A moulded cover closes the back of a robot's elbow, and this seal keeps dust and cleaning water out of the joint between them. From the elbow's axis, the cover's edge spans 104 mm across and 66 mm up and down, with 14 mm lower and 44 mm upper corners; the window in the metal behind spans 82 mm across, from 58 mm below to 52 mm above. Screws stand 46 mm either side, 44 mm below and 20 mm above the axis, each in a metal spacer 7.4 mm across that fixes the gap at 1 mm, and an earth stud with a 9 mm washer sits on the middle line 57 mm up. The cover's rim is 2.5 mm wide and runs into a round boss 11.6 mm across at each screw. The screws' threaded holes go right through the metal into the elbow, and each screw has a nylon patch on its thread. Yearly need: 1,500.

The spacers set the gap, so the seal must give way easily and must not lie under them. Closed-cell foam 1.5 mm thick, squeezed by a third to 1 mm, does that with little force on the cover.

The band is 4 mm wide and starts 0.2 mm inside the cover's edge. At the top this leaves 0.3 mm to the earth washer, so it can't be wider there. At each screw the outline is notched round the spacer and the band passes inside it as a 3.1 mm strip, which keeps the screw holes outside the seal. As these holes lead into the elbow, the patch on each thread must keep the water out there.

The screws stand close to the window. Of each strip only about 1.2 mm lies on metal, and at its two ends, where the cover's rim meets the boss, only about 0.8 mm is squeezed; elsewhere the rim squeezes 2.3 mm of the band. So these four places, with their threads, are the ones to test for leaks. One steel-rule die cuts the whole shape.

The part in CadQuery (millimetres):

```python
"""Elbow gasket."""

import math
import cadquery as cq

GASKET_SHEET = 1.5  # the covers' foam, as cut


def grid(us, vs):
    return [(u, v) for u in us for v in vs]


def both(value):
    return -value, value


ELBOW_W, ELBOW_H, ELBOW_R, ELBOW_TOP = 104, 132, 14, 44  # top: another radius for the two upper corners
ELBOW_SCREWS = grid(both(46), (-44, 20))
LIMITER = {3: (4.3, 5.4), 4: (5.5, 7.4)}
GASKET_W, GASKET_WEB, GASKET_INSET = 4, 3.1, 0.2


def oblong(inset):
    """The cover's outline, drawn in by the inset, as thick as the sheet."""
    return (
        cq.Workplane("XY")
        .box(ELBOW_W - 2 * inset, ELBOW_H - 2 * inset, GASKET_SHEET, centered=(True, True, False))
        .edges("|Z and <Y").fillet(ELBOW_R - inset)
        .edges("|Z and >Y").fillet(ELBOW_TOP - inset)
    )


def bays(r):
    """From each screw out through the rim."""
    middles = [(u + math.copysign(6, u), v) for u, v in ELBOW_SCREWS]
    return cq.Workplane("XY").pushPoints(middles).slot2D(12 + 2 * r, 2 * r).extrude(GASKET_SHEET)


def bitten(inset, r, blend):
    """The outline less the bites, with the corners that they leave rounded."""
    return (
        oblong(inset)
        .cut(bays(r))
        .edges("|Z")
        .filter(lambda e: abs(e.Center().x) > 47 and e.Center().y > -51.5)
        .fillet(blend)
    )


notch = LIMITER[4][1] / 2 + 0.1
seal = bitten(GASKET_INSET, notch, 0.6).cut(bitten(GASKET_INSET + GASKET_W, notch + GASKET_WEB, 0.6))

result = seal
```
